The rod of a robot's gas cylinder is anchored in a cast-iron clevis, and this part holds it there. Measured inward from the clevis's open side, the slot runs from 45 to 109 mm and the casting ends at 150 mm. A robot arm swings 34 mm beyond that far face, so nothing can be fitted from there or stand out. In the middle of the slot sits a spherical roller bearing, 55 mm in bore and 49 mm wide, which rocks with the rod. The pull reaches 175 kN. The place is exposed to dust and water, and the joint has to come apart when the bearing is renewed. Two hundred a year.

Everything has to happen from the open side, so the pin screws itself in. Its tip is an M16 thread that bites into the far cheek, and a 68 mm head stops against the near one. The head is 8 mm thick and lies sunk in the casting. Two 5 mm holes in it take a pin spanner. Nothing in the pin's shape keeps it from unscrewing as the bearing rocks, and each turn would draw it 2 mm out of the far cheek, where its seat is shortest. So I set the thread in medium-strength thread lock, which the spanner can still break.

The shank is 120 mm long. It reaches through 37 mm of the near cheek and 19 mm into the far one, where the chamfer on its end leaves 17.5 mm to bear. The shorter seat takes about 97 kN, or 101 MPa on the iron.

Between the seats, 175 kN over the bearing's width bends the pin with 2.9 kN m. At 55 mm diameter that makes about 180 MPa, so I use 42CrMo4.

It is turned, then ground 0.04 mm under 55 mm, so that it slides through bearing and bores and comes out again. The finish is blackened. That alone does not stop rust, so the shank is greased when it goes in, and the thread kept dry for its thread lock.

The part in CadQuery (millimetres):

```python
"""Balancer pin, along z with its tip down. z = 0 is the underside of the head, 8 mm inside the clevis's open side."""

import math
import cadquery as cq

PLAY = 0.04
FOOT_BEARING = (55, 120, 49)
FOOT_PIN_HEAD_D = 68  # this pin's head
SPANNER_D = 5


def drill_point(d):
    return d / 2 / math.tan(math.radians(59))


shank, head = 120, 8
edge = 1.5
r_tip, r_neck = 16 / 2, 13 / 2  # the M16 tip goes in with medium-strength thread lock
r_shank, r_head = (FOOT_BEARING[0] - PLAY) / 2, FOOT_PIN_HEAD_D / 2

pin = (
    cq.Workplane("XZ")
    .polyline([
        (0, -shank - 20),
        (r_tip - edge, -shank - 20),
        (r_tip, -shank - 20 + edge),
        (r_tip, -shank - 4),
        (r_neck, -shank - 4),
        (r_neck, -shank),
        (r_shank - edge, -shank),
        (r_shank, -shank + edge),
        (r_shank, 0),
        (r_head - edge, 0),
        (r_head, edge),
        (r_head, head - edge),
        (r_head - edge, head),
        (0, head),
    ])
    .close()
    .revolve(360, (0, 0), (0, 1))
)

# spanner holes in the head
drill = (
    cq.Workplane("XZ")
    .polyline([(0, 0), (SPANNER_D / 2, 0), (SPANNER_D / 2, -6), (0, -6 - drill_point(SPANNER_D))])
    .close()
    .revolve(360, (0, 0), (0, 1))
)
for x in (20, -20):
    pin = pin.cut(drill.translate((x, 0, head)))

result = pin
```
